From a worm gearbox at 71 rpm, this sprocket drives a 12B-1 chain to a 57-tooth wheel that must turn at 18.7 rpm; it passes on 163 N m in normal work and 298 N m at a stall, in a greased case. It slides onto a 40 mm shaft with a key 12 mm wide that stands 3 mm out of it, up to a 46 mm collar, and from that collar's face the chain's centre lies 36.5 mm back and a clamping spacer with a 50 mm flange, 3 mm thick, bears 38 mm back. For the first 17 mm the housing leaves a bore of 68 mm, the support bearing behind the spacer should sit as near the chain as possible, and 200 are needed a year.

The speeds call for 57 x 18.7 / 71 = 15 teeth, on a tip diameter of 100 mm. Each tooth meets the chain 71 times a minute, so they are induction hardened. C45 allows that, and the piece is turned from bar before its teeth are milled and its keyway broached.

A 65 mm hub runs from the teeth to the collar and clears the housing's bore by 1.5 mm. It is long for the key's sake: 163 N m at 20 mm radius is 8.1 kN, and over 37.5 x 2.6 mm of flank that makes 84 MPa, or 153 MPa at a stall. Above the keyway 9 mm of hub remain.

The back has a recess 53 mm wide and 4 mm deep, in which the spacer's flange disappears. It brings the support bearing 4 mm closer to the chain, so the bearing takes more of the pull off the gearbox. The bore is ground last, to run true on the shaft.

The model, in CadQuery:

```python
"""Drive sprocket, about z from the middle of its teeth; the shaft's collar bears on it at z = 36.45, and the spacer's recess opens toward -z."""

import math
import cadquery as cq

CHAIN_PITCH = 19.05
ROLLER_D = 12.07
PINION_TEETH = 15
TOOTH_W = 11.1
TOOTH_TIP, TOOTH_CHAMFER = 4, (8, 1.5)  # height over the pitch circle; length and depth of the side chamfer
PINION_BORE, PINION_HUB_D, PINION_L, PINION_RECESS_D, PINION_RECESS = 40, 65, 42, 53, 4
HUB_KEY_DEPTH = 3.3
PINION_KEY_W = 12
KEYWAY_R = 0.6


def polar(radius, angle, centre=(0, 0)):
    return (centre[0] + radius * math.cos(math.radians(angle)), centre[1] + radius * math.sin(math.radians(angle)))


def turned(*profile):
    """A round body about z from its half section (radius, z)."""
    return cq.Workplane("XZ").polyline(profile).close().revolve(360, (0, 0, 0), (0, 1, 0))


def rim(body, radius, z):
    """The body's circular edge of this radius at this height."""
    return body.edges("%CIRCLE").filter(lambda e: abs(e.radius() - radius) < 0.01 and abs(e.Center().z - z) < 0.01)


def pitch_radius(teeth):
    return CHAIN_PITCH / 2 / math.sin(math.pi / teeth)


def tip_radius(teeth):
    return round(2 * (pitch_radius(teeth) + TOOTH_TIP)) / 2


def tooth_gap(teeth):
    """One ISO 606 gap on +x: the roller's seat and two convex flanks, which end beyond the tips."""
    roller = (pitch_radius(teeth), 0)
    seat, flank, spread = 0.505 * ROLLER_D + 0.05, 0.12 * ROLLER_D * (teeth + 2), 65 - 45 / teeth
    centre = polar(seat + flank, 180 - spread, roller)
    sweep = math.degrees(ROLLER_D / flank)
    start, middle, end = [polar(flank, -spread + a, centre) for a in (0, sweep / 2, sweep)]
    return (
        cq.Workplane("XY")
        .moveTo(*start)
        .threePointArc(middle, end)
        .lineTo(end[0], -end[1])
        .threePointArc((middle[0], -middle[1]), (start[0], -start[1]))
        .threePointArc((roller[0] - seat, 0), start)
        .close()
    )


def sprocket_blank(teeth, bore):
    """A plate wheel about z, turned with the side chamfers of its teeth."""
    tip, half, (length, depth) = tip_radius(teeth), TOOTH_W / 2, TOOTH_CHAMFER
    return turned((bore / 2, -half), (tip - length, -half), (tip, depth - half), (tip, half - depth), (tip - length, half), (bore / 2, half))


def toothed(blank, teeth):
    """The blank with its teeth cut, a gap on +x."""
    gap = tooth_gap(teeth).extrude(TOOTH_W, both=True)
    for i in range(teeth):
        blank = blank.cut(gap.rotate((0, 0, 0), (0, 0, 1), i * 360 / teeth))
    return blank


def keyed_bore(d, key, length):
    """Cutter for a bore with a DIN 6885 keyway toward +x, this length to either side."""
    keyway = (
        cq.Workplane("XY")
        .box(d / 2 + HUB_KEY_DEPTH, key, 2 * length, centered=(False, True, True))
        .edges("|Z")
        .fillet(KEYWAY_R)
    )
    return cq.Workplane("XY").circle(d / 2).extrude(length, both=True).union(keyway)


def drive_sprocket_blank():
    back = -TOOTH_W / 2
    base = cq.Workplane("XY", origin=(0, 0, back))
    hub = base.circle(PINION_HUB_D / 2).circle(PINION_BORE / 2).extrude(PINION_L)
    recess = base.circle(PINION_RECESS_D / 2).extrude(PINION_RECESS)  # for the spacer
    blank = sprocket_blank(PINION_TEETH, PINION_BORE).union(hub).cut(recess)
    blank = blank.faces(">Z").edges().chamfer(1)
    blank = rim(blank, PINION_HUB_D / 2, -back).fillet(1.5)
    return rim(blank, PINION_RECESS_D / 2, back + PINION_RECESS).fillet(1)


sprocket = drive_sprocket_blank().cut(keyed_bore(PINION_BORE, PINION_KEY_W, PINION_L))

result = toothed(sprocket, PINION_TEETH)
```
